- One of two floor beams of a wheeled walking frame for a 100 kg wearer; 120 needed a year.
- Lengths are from the frame's front end. The underside is 110 mm above the floor. Room: 70 mm wide, 80 mm high.
- Ends: a 1.9 mm plate closes the front; a rounded nose takes over at 1,480 mm.
- Front castor at 70 mm: its 6 mm plate, 54 mm long and 55 mm wide, is welded under the beam. The 20 mm threaded boss on this plate stands 10 mm up into the beam, with its weld to the plate round it.
- A cup sits on top, held by two M4 screws at 28 and 56 mm on the centreline.
- A post of 80 x 60 mm tube, open at its upper end, is welded on top, from 980 to 1,060 mm.
- A 50 mm square crossmember is welded to the inner side, centred at 1,035 mm.
- Load: 720 N up at the castor, held at the post.
- Indoors, wiped down daily.

Between castor and post the beam is a cantilever: 720 N x 910 mm = 655 N m. A 60 x 70 x 1.5 mm tube, standing on its narrower side, has a section modulus of about 7,900 mm³. That gives 83 MPa and a sag of about 3 mm, so a thicker wall would only add mass. S235 is strong enough and welds easily. The 60 mm width matches the post.

The tube is sawn to 1,478.1 mm, which leaves the front plate its 1.9 mm, and drilled in a jig. A 26 mm hole in the floor leaves 3 mm round the castor's boss for its weld. On top, two 6 mm chamfered holes take M4 rivet nuts, since the wall is too thin to tap. A 6 mm hole under the post opens the beam into it, as a vent for welding.

The part in CadQuery (millimetres):

```python
"""Beam."""

import cadquery as cq

LIGHT_WALL = 1.5
TUBE_R = 4
PLATE = 1.9
WELD_VENT = 6
RIVET_NUT_D = 6
RIVET_NUT_LIP = 1
BEAM_L = 1550
BEAM_W = 60
BEAM_H = 70
NOSE_X = BEAM_L - BEAM_H
CASTOR_X = (70, 1520)
BOSS_ROOM = 26
CUP_X = 42
CUP_SCREWS = [(-14, 0), (14, 0)]
POST_X = 1020


def bar(w, h, r):
    return (
        cq.Workplane("YZ", origin=(PLATE, 0, 0))
        .rect(w, h)
        .extrude(NOSE_X - PLATE)
        .edges("|X")
        .fillet(r)
    )


def tube(w, h, wall, r=TUBE_R):
    return bar(w, h, r).cut(bar(w - 2 * wall, h - 2 * wall, r - wall))


result = (
    tube(BEAM_W, BEAM_H, LIGHT_WALL)
    .copyWorkplane(cq.Workplane("XY"))
    .pushPoints([(CASTOR_X[0], 0)])
    .circle(BOSS_ROOM / 2)
    .cutBlind(-BEAM_H / 2)
    .copyWorkplane(cq.Workplane("XY", origin=(CUP_X, 0, BEAM_H / 2)))
    .pushPoints(CUP_SCREWS)
    .cskHole(RIVET_NUT_D, RIVET_NUT_D + 2 * RIVET_NUT_LIP, 90, depth=BEAM_H / 2)
    .copyWorkplane(cq.Workplane("XY", origin=(POST_X, 0, BEAM_H / 2)))
    .hole(WELD_VENT, depth=BEAM_H / 2)
)
```
